The hollow pedestal of a robot arm is open underneath, so that fitters can reach the screws and cables inside. This part closes that opening.

- Datum: centre of the pedestal's underside, which is bolted flat to a plinth.
- Opening 220 mm across, in a round recess 252 mm across and 9 mm deep.
- Eight M5 threads in the recess floor, on a 236 mm circle, the first 22.5° from the centre line.
- A rubber gasket, 0.8 mm thick when squeezed, lies on the recess floor.
- Nothing may stand out below the underside.
- IP65 against coolant; a few kilograms of cable may rest on the part from inside.
- Taken off only for repairs. 300 a year.

The job is a flat lid that must hide in 9 mm with its screws. I take 4.76 mm aluminium sheet. With 0.8 mm of gasket and a button head of 2.75 mm the stack is 8.3 mm, so the heads stay 0.7 mm inside the foot. The screws clamp only 5.6 mm, a little more than their own diameter, and 0.8 mm of that is rubber. So short a screw hardly stretches and loses its preload as the gasket settles, so the screws go in with medium-strength thread locker, which still lets them out for repairs.

A disc of 250 mm leaves 1 mm all round in the recess. Eight plain 5.5 mm holes on the 236 mm circle leave about 4 mm of metal to the edge. The screws are 93 mm apart along the circle, and the sheet has to press the gasket over that span.

Laser cutting makes outline and holes in one go. There is no bend, thread or pocket, so the sheet needs no further machining.

The model, in CadQuery:

```python
"""Base plate. z = 0 is its face on the gasket, 8.2 mm above the pedestal's underside; z points down."""

import cadquery as cq

COVER_PLATE = 4.76
HATCH_RECESS_D = 252
HATCH_PCD = 236
METRIC = {3: (0.5, 2.5, 3.4, 6.5), 4: (0.7, 3.3, 4.5, 8), 5: (0.8, 4.2, 5.5, 10), 6: (1, 5, 6.6, 11), 8: (1.25, 6.8, 9, 15), 10: (1.5, 8.5, 11, 18)}

result = (
    cq.Workplane("XY")
    .circle(HATCH_RECESS_D / 2 - 1)
    .polarArray(HATCH_PCD / 2, 22.5, 360, 8)
    .circle(METRIC[5][2] / 2)
    .extrude(COVER_PLATE)
)
```
